Coloured frame round the lit window in a toy robot's chest.

- Datum: y rearward from the body's seam, z from the floor (mm).
- Chest opening: z 150.7 to 195; half width 23.6 at the bottom and 16.7 at the top; corners rounded 10 and 8. It leaves 0.1 a side.
- Round the opening, on the inside, a seat at y −23 faces rearward.
- The chest's surface slopes from about y −37 at the bottom to −28 at the top.
- The lens comes from behind. Its window is 3 inside the opening's outline. Its flange is 1.75 inside it and 1.2 thick, with the front face at y −26.
- Film and baffle behind the lens press it forward.
- A child's fingers must not be able to pull the frame out.
- 100,000 a year, laid in by hand from behind.

The frame goes in from behind and is held by what follows it, so it needs no screw or glue of its own. A flange 1 mm wide and 1.5 thick stops on the chest's seat. The lens then presses on a ledge inside the frame and clamps both.

That ledge, at y −26, is about 1.35 wide. It lies between the window and a rebate that runs 1.6 inside the outline. The rebate also centres the lens with 0.15 a side. A small notch at the bottom clears what is left of the lens's gate.

The front follows the chest's slope and stands about 0.8 proud of it at the bottom and about 1 at the top.

ABS is moulded in the final colour. The core forms the rebate and the cavity the window, so the tool opens straight. The parting line and the gate lie at the hidden flange.

The part in build123d (millimetres):

```python
"""Display border."""

import math
from functools import cache
from build123d import *

FRONT, REAR = -1, 1  # sides of the seam, along y
DRAFT = 0.6
REACH = 45  # frame and window are drawn this far forward; the frame is then trimmed to its curved front
TORSO = [(0, 232), (13, 229), (24, 221), (33, 208), (38, 198), (47.5, 177), (53, 156), (56, 132), (58.5, 110), (55.5, 96.5), (47, 87.5), (33, 83), (0, 81.5)]
TORSO_CROWN = 128
TORSO_DEPTH = {FRONT: (40, 0.11, 3, 2.3), REAR: (37, 0.08, 3.4, 2.3)}
KEY_FLANGE = 1
KEY_FLANGE_T = 1.5
DISPLAY_Z, DISPLAY_HALF, DISPLAY_CORNER = (150.7, 195), (23.6, 16.7), (10, 8)
BORDER_W, BORDER_PROUD = 3, 0.8
BORDER_SEAT = -23
LENS_SEAT = -26


def level(y):
    """The plane at that depth; its x and y are the product's x and z, and it faces the front."""
    return Plane.XZ.offset(-y)


def loop(points):
    return Wire([Edge.make_spline(points, periodic=True, parameters=list(range(len(points) + 1)))])


def contour(half, inset=0, count=48, first=5):
    """Even points round a symmetric outline, moved inward by inset."""
    curve = Edge.make_spline([Vector(x, z) for x, z in half] + [Vector(-x, z) for x, z in half[-2:0:-1]], periodic=True)
    return [curve @ t + (curve % t).cross(Vector(0, 0, 1)) * inset for t in ((first + k) % count / count for k in range(count))]


def pillow(half, crown, side, depth, lean, face, edge, inset, past):
    """Half of a cushion shape: its outline shrinks toward the crown as it rises from the seam, or from past it."""
    rim = contour(half, inset)
    heights = (0, 0.15, 0.3, 0.45, 0.6, 0.72, 0.82, 0.9, 0.95, 0.98, 0.995, 0.9995)
    across, high = 50, 35
    profile = Edge.make_spline([Vector(across * (1 - 0.02 * h) * (1 - h**edge) ** (1 / face), high * h) for h in heights] + [Vector(1.5, high)])
    sections = []
    for k in range(18):
        s, h = (profile @ (k / 17)).X / across, (profile @ (k / 17)).Y / high
        sections.append(loop([Vector(p.X * s, side * (h * (depth - inset + past - lean * (p.Y - crown) * s) - past), crown + (p.Y - crown) * s) for p in rim]))
    return Solid.make_loft(sections)


@cache
def torso(side, inset=0, past=0):
    return pillow(TORSO, TORSO_CROWN, side, *TORSO_DEPTH[side], inset, past)


def drafted(sketch, y0, y1, grow=0, draft=DRAFT):
    """The outline, grown by grow, at y0, widening by the draft as it runs to y1."""
    more = abs(y1 - y0) * math.tan(math.radians(draft))
    rim = sketch.face().outer_wire()
    return Solid.make_loft([level(y) * (rim.offset_2d(g) if g else rim) for y, g in ((y0, grow), (y1, grow + more))], ruled=True)


def display_outline():
    (low, high), (wide, narrow) = DISPLAY_Z, DISPLAY_HALF
    with BuildSketch() as outline:
        Polygon((-wide, low), (wide, low), (narrow, high), (-narrow, high), align=None)
        fillet(outline.vertices().filter_by_position(Axis.Y, low - 1, low + 1), DISPLAY_CORNER[0])
        fillet(outline.vertices().filter_by_position(Axis.Y, high - 1, high + 1), DISPLAY_CORNER[1])
    return outline.sketch


def patch(x, z, w, h, r=0):
    """A rectangle round (x, z), its corners rounded by r."""
    with BuildSketch() as outline:
        with Locations((x, z)):
            RectangleRounded(w, h, r) if r else Rectangle(w, h)
    return outline.sketch


outline = display_outline()
with BuildPart() as border:
    add(drafted(outline, BORDER_SEAT, -REACH, 0, -DRAFT))
    add(torso(FRONT, -BORDER_PROUD), mode=Mode.INTERSECT)
    add(drafted(outline, BORDER_SEAT, BORDER_SEAT + KEY_FLANGE_T, KEY_FLANGE))
    add(drafted(outline, LENS_SEAT + 1, -REACH, 0.05 - BORDER_W), mode=Mode.SUBTRACT)
    add(drafted(outline, LENS_SEAT, BORDER_SEAT + 3, -1.6), mode=Mode.SUBTRACT)  # rebate for lens, film and baffle
    add(drafted(patch(0, DISPLAY_Z[0] + 1.6, 5.4, 1.2), LENS_SEAT + 0.1, BORDER_SEAT + 3), mode=Mode.SUBTRACT)  # room for what is left of the lens's gate

result = border.part
```
